A tiny brushed motor drives a servo's gear train through this pinion, at up to 19,000 rpm and 1.7 mN m when stalled. The motor's plain steel shaft is 1.0 mm across and ends 1.3 mm above the gear deck. Motor and pinion go in together from below, through a 4.0 mm hole in the deck. The pinion drives a 28-tooth brass wheel at 3.5:1 on centres of 5.4 mm: module 0.3, 20 degrees, profile shift -0.5, face 0.5 mm, starting 0.1 mm above the deck. Another wheel sweeps over the pinion 1.7 mm above the deck. It runs in grease, and we need 60,000 a year.

A ratio of 3.5 against 28 teeth gives 8 teeth. So few would be badly undercut, so I shift the profile by +0.5, which balances the wheel's -0.5 and keeps the centres at 5.4 mm. The tip is 3.23 mm, and passes the 4.0 mm hole.

The tooth load is only 1.7 / 1.2 = 1.4 N, so the mesh needs no more than the wheel's 0.5 mm face. I make the pinion 1.3 mm long to give the press fit the whole free end of the shaft, and it still clears the wheel above by 0.4 mm. The bore is 0.98 mm, 0.02 tight, with a 0.1 mm chamfer at one end.

Between bore and tooth root there is a rim of 0.48 mm to hold that fit, which is why it's 42CrMo4. It is turned from bar and hobbed on its bore, and needs no hardening at this load.

The part in CadQuery (millimetres):

```python
"""Motor pinion."""

import math
import cadquery as cq

MODULE = 0.3
PINION = (8, 0.5, 3.23, 0.01)
MOTOR_PRESS = 0.02
BREAK = 0.1
MOTOR_PINION_LONG = 1.3
MOTOR_SHAFT = 1.0


def tip_diameter(gear):
    return gear[2]


def tooth_gaps(gear, face):
    """All gaps of an involute gear, with the roots that the hob leaves; a tooth stands on +x."""
    teeth, shift, tip, backlash = gear
    alpha = math.radians(20)
    base = MODULE * teeth / 2 * math.cos(alpha)
    root = MODULE * (teeth / 2 - 1.25 + shift)
    rim = tip / 2 + MODULE / 10

    def flank(r, side):
        roll = math.acos(min(base / r, 1))
        tooth = (math.pi / 2 + 2 * shift * math.tan(alpha) - backlash / MODULE) / teeth + math.tan(alpha) - alpha - math.tan(roll) + roll
        half = math.pi / teeth - tooth
        return cq.Vector(r * math.cos(half), side * r * math.sin(half))

    land = MODULE * (math.pi / 4 - 1.25 * math.tan(alpha)) + backlash / 2
    edges = []
    for side in (-1, 1):
        start = flank(base, side)
        edges.append(cq.Edge.makeSpline([flank(base + (rim - base) * k / 4, side) for k in range(5)]))
        edges.append(cq.Edge.makeTangentArc(start, start * -1, cq.Vector(root, side * land)))
    edges.append(cq.Edge.makeLine(cq.Vector(root, -land), cq.Vector(root, land)))
    edges.append(cq.Edge.makeThreePointArc(flank(rim, -1), cq.Vector(rim, 0), flank(rim, 1)))

    outline = cq.Wire.assembleEdges(edges)
    gap = cq.Solid.extrudeLinear(outline, [], cq.Vector(0, 0, face))
    return (
        cq.Workplane("XY")
        .polarArray(0, 180 / teeth, 360, teeth)
        .eachpoint(lambda loc: gap.moved(loc))
    )


gear = PINION
face = MOTOR_PINION_LONG
bore = MOTOR_SHAFT - MOTOR_PRESS

result = (
    cq.Workplane("XY")
    .circle(tip_diameter(gear) / 2)
    .circle(bore / 2)
    .extrude(face)
    .faces(">Z")
    .edges(cq.selectors.RadiusNthSelector(0))
    .chamfer(BREAK)
    .cut(tooth_gaps(gear, face))
)
```
